- Closes the filter well in a pool robot's hood, and is opened by hand at every emptying.
- Datum: middle of the front axle, y rearward, z up, mm.
- Hood opening: x = ±118, y = −4 to 190, corners 24. The hood's skin lies at about z = 113 at the front edge, 144 at the sides and 167 at the crown; the lid continues it.
- Hinge: 5.5 holes on the axis y = 199, z = 160, in blocks whose faces stand at x = ±22.4. They sit in a pocket of the hood, x = ±46 and back to y = 205.4, with its floor at z = 153.5.
- Latch: a sprung barb 26 wide hooks down at z = 111.4, near y = −5. A ledge of the hood lies at z = 108.5.
- One hand holds the latch back while a finger of the other lifts.
- A clear pane, 158 by 134, is bonded in from below, centred at y = 100.
- The canister's cover ends at z = 106.5 and must not float up. Its bow handle, within x = ±72 at y = 85, rises to z = 148.
- Open, a hand may lean on the tip with 32 N. The lid then stands at 100° against two fins of the hood at x = ±20, which meet its skin at y = 209.5, z = 180.
- Sun, chlorine; 20,000 a year.

The lid is seen, sits in the sun and is pulled by wet hands, so I mould it in ASA as a 2.5 mm skin that continues the hood's curve.

- It is 235 by 191.5 mm, which leaves clearance to the opening all round.
- The window opening is 144 by 120 mm, so the pane has 7 mm of overlap to bond to.
- At the back, a ribbed tongue 44 mm wide carries two 5.2 mm pins. The window would cut this load path short, so ribs run from the tongue out to x = ±90 and forward along both sides of the window.
- A tab 2.8 mm thick at the front rests on the ledge, 0.1 mm below the barb.
- Beside the latch, on either hand, a lip 30 mm wide stands 13 mm forward for a finger.
- Two short ribs end 0.8 mm above the canister's cover and keep it down without pressing on it.

The part in CadQuery (millimetres):

```python
"""Lid."""

import math
import cadquery as cq

SLOPE = 0.0105  # draft, 0.6 degrees
SHELL = 2.5  # covers
HOOD_Z, HOOD_HEIGHT, HOOD_X, HOOD_FRONT, HOOD_REAR = 57, 110, 142.2, -24.4, 366.4
HOOD_SHOULDERS = (58, 140, 200)  # how far the side, the front and the tail curve in
HOOD_ROWS = [(0, 6, 27), (15, 22, 36), (30, 36, 44), (45, 44, 50), (60, 46, 50), (74, 38, 40), (88, 22, 22)]  # angle up the shoulder, front and rear corner radius
WELL = (118, -4, 190, 24)
HINGE_Y = 199
HINGE_Z = 160
HINGE_R = 5.5
HINGE_PIN = 5.2
TONGUE_X = 22
WINDOW, LID_RIB_X, LID_RIB_Z = (72, 40, 160, 28), 90, 150
LATCH_Y = -7
LID_TAB_LOW, LID_TAB_TOP = 108.5, 111.3
LID_LIP, LID_LIP_Z = (25, 55, -16, 10, 6), 113.5  # a finger lip on each side of the latch: from and to in X and in Y, corner radius
BASKET_TOP = 104


def oblong(x0, x1, y0, y1, r=0):
    return [(x0, y0, r), (x1, y0, r), (x1, y1, r), (x0, y1, r)]


def centred(half, y0, y1, r=0):
    return oblong(-half, half, y0, y1, r)


def outline(corners, z, inset=0):
    """A closed wire through counterclockwise corners (x, y, radius), moved inward by inset. Only square corners are rounded."""
    points = [cq.Vector(c[0], c[1], z) for c in corners]
    ends = []
    for k, point in enumerate(points):
        come = (point - points[k - 1]).normalized()
        go = (points[(k + 1) % len(points)] - point).normalized()
        corner = point + cq.Vector(0, 0, 1).cross(come + go) * (inset / (1 + come.dot(go)))
        radius = corners[k][2] if len(corners[k]) > 2 else 0
        reach = radius - inset if radius else 0
        ends.append((corner - come * reach, come, corner + go * reach, radius))
    edges = []
    for (start, come, end, radius), following in zip(ends, ends[1:] + ends[:1]):
        if radius:
            edges.append(cq.Edge.makeTangentArc(start, come, end))
        edges.append(cq.Edge.makeLine(end, following[0]))
    return cq.Wire.assembleEdges(edges)


def block(corners, z0, z1, inset=0):
    """An outline drawn from z0 to z1, narrowing by the draft as it goes."""
    wires = [outline(corners, z, inset + abs(z - z0) * SLOPE) for z in (z0, z1)]
    return cq.Workplane(obj=cq.Solid.makeLoft(wires, True))


def prism(half, y0, y1, z0, z1):
    return cq.Workplane(origin=(0, y0, z0)).box(2 * half, y1 - y0, z1 - z0, centered=(True, False, False))


def dome(inset):
    """The hood's skin, lofted through plan sections that climb its shoulders."""
    plans = []
    for angle, front_r, rear_r in HOOD_ROWS:
        level, rise = math.cos(math.radians(angle)), math.sin(math.radians(angle))
        z = HOOD_Z + (HOOD_HEIGHT - inset) * rise
        side, front, rear = (shoulder * (1 - level) + inset * level + 0.02 * (z - HOOD_Z) for shoulder in HOOD_SHOULDERS)
        x, y0, y1, r0, r1 = HOOD_X - side, HOOD_FRONT + front, HOOD_REAR - rear, front_r - inset * level, rear_r - inset * level
        plans.append(outline([(-x, y0, r0), (x, y0, r0), (x, y1, r1), (-x, y1, r1)], z))
    return cq.Workplane(obj=cq.Solid.makeLoft(plans))


half, front, rear, r = WELL
window_x, window_front, window_rear, window_r = WINDOW
back, low, top = HINGE_Y + HINGE_R, HINGE_Z - HINGE_PIN / 2, HINGE_Z + HINGE_R
core = dome(SHELL / 2)

lid = (
    dome(0)
    .cut(dome(SHELL))
    .intersect(prism(half - 0.4, front + 1.4, rear - 1.1, 100, 175).edges("|Z").fillet(r))
    .cut(prism(window_x, window_front, window_rear, 100, 175).edges("|Z").fillet(window_r))
)

tongue = block(centred(TONGUE_X - 0.3, 169, rear - 1.3), top, low)
barrel = (
    prism(30, rear - 1.5, back, low, top)
    .edges(">Y and >Z")
    .fillet(HINGE_R - 0.1)
    .intersect(block(centred(TONGUE_X, 180, 210), low - 0.5, top + 1))
)
pin = cq.Workplane("YZ", origin=(TONGUE_X - 1, HINGE_Y, HINGE_Z)).circle(HINGE_PIN / 2).extrude(8)
lid = lid.union(tongue).union(barrel).union(pin).union(pin.mirror("YZ"))

for x in (-15, -5, 5, 15):  # five ribs stay
    for end, skin, inset in ((back - 2.6, 2.4, 0), (rear - 3, 1.5, 0.05)):
        lid = lid.cut(block(oblong(x - 4, x + 4, 171, end), low - 1, top - skin, inset))

# ribs spread the hinge's load round the window
for y, foot in ((170, LID_RIB_Z), (rear - 2.4, low)):
    lid = lid.union(block(centred(LID_RIB_X, y - 0.9, y + 0.9), top + 1, foot).intersect(core))
brace = [(TONGUE_X - 3, rear - 2), (TONGUE_X - 3, rear - 4.2), (LID_RIB_X - 1.8, 149.5), (LID_RIB_X - 1.8, 70), (LID_RIB_X, 70), (LID_RIB_X, 150.6)]
side_rib = block(brace, top + 1.5, LID_RIB_Z + 0.3).intersect(core)
lid = lid.union(side_rib).union(side_rib.mirror("YZ"))

# these keep the canister on its shelf
keeper = block(oblong(86.9, 89.1, 40, 58), 155, BASKET_TOP + SHELL + 0.8).intersect(core)
lid = lid.union(keeper).union(keeper.mirror("YZ"))

lid = lid.union(prism(TONGUE_X, LATCH_Y + 1, 0.1, LID_TAB_LOW, LID_TAB_TOP))
lid = lid.union(block(centred(TONGUE_X + 0.2, -2.4, 0.4), 122, LID_TAB_TOP - 1).intersect(core))

# a finger lifts the lid here
lip = block(oblong(*LID_LIP), LID_LIP_Z, LID_LIP_Z + SHELL).cut(core)
lid = lid.union(lip).union(lip.mirror("YZ"))

result = lid
```
